A hand-held, wet-running machine of 120 N hangs from its sheet cover: two latches pull down on the cover's ends, 156 mm either side of its middle, taken as a net 60 N each, and the carry handle's two M8 bolts lift it at 121 mm ahead of and 107 mm behind that middle. We need the piece under the 1 mm cover sheet that carries this load from latches to bolts, and that also rests on a 40 mm wide ledge at each end, from 151 mm out to the end walls at 159 mm. Clamp knobs of 14 mm pass 36.5 mm either side of the centreline, moving parts run 15 mm below the sheet, and 120 pieces are needed a year.

The longest lever is at the rear, from latch to bolt: 156 − 107 = 49 mm. With 60 N that is 2,940 N mm, and the weakest section lies across the bolt hole.

A flat strip 30 mm wide and 3 mm thick has (30 − 8.4) × 3² / 6 = 32 mm³ there, so 91 MPa if it carries everything alone. 5052-H32 yields at about 190 MPa and stands the wet. The strip is cut flat on the laser and needs no bend.

It is 316.4 mm long, which puts 7 mm of each end on its ledge and leaves 0.8 mm to each end wall. The 30 mm width stays 14 mm clear of the knobs, and 3 mm leaves room for the nuts below. The two 8.4 mm holes sit 7 mm off the middle as a pair, as the handle does. The corners have a 3 mm radius.

The part in build123d (millimetres):

```python
"""Cover strip. Under the cover's top, it takes the machine's weight from the latches to the handle's bolts"""

from build123d import *

SIDES = (-1, 1)
CLEARANCE = {3: 3.4, 4: 4.5, 5: 5.5, 6: 6.6, 8: 8.4}
BOX_L = 340
WALL = 11
COVER_PLAY = 0.3
COVER_L = BOX_L - 2 * (WALL + COVER_PLAY)
STRIP_W, STRIP_T = 30, 3
HANDLE_Y = 163
HANDLE_PITCH = 228

with BuildPart() as part:
    with BuildSketch():
        RectangleRounded(STRIP_W, COVER_L - 1, 3)
        with Locations(*[(0, HANDLE_Y - BOX_L / 2 + way * HANDLE_PITCH / 2) for way in SIDES]):
            Circle(CLEARANCE[8] / 2, mode=Mode.SUBTRACT)
    extrude(amount=STRIP_T)

result = part.part
```
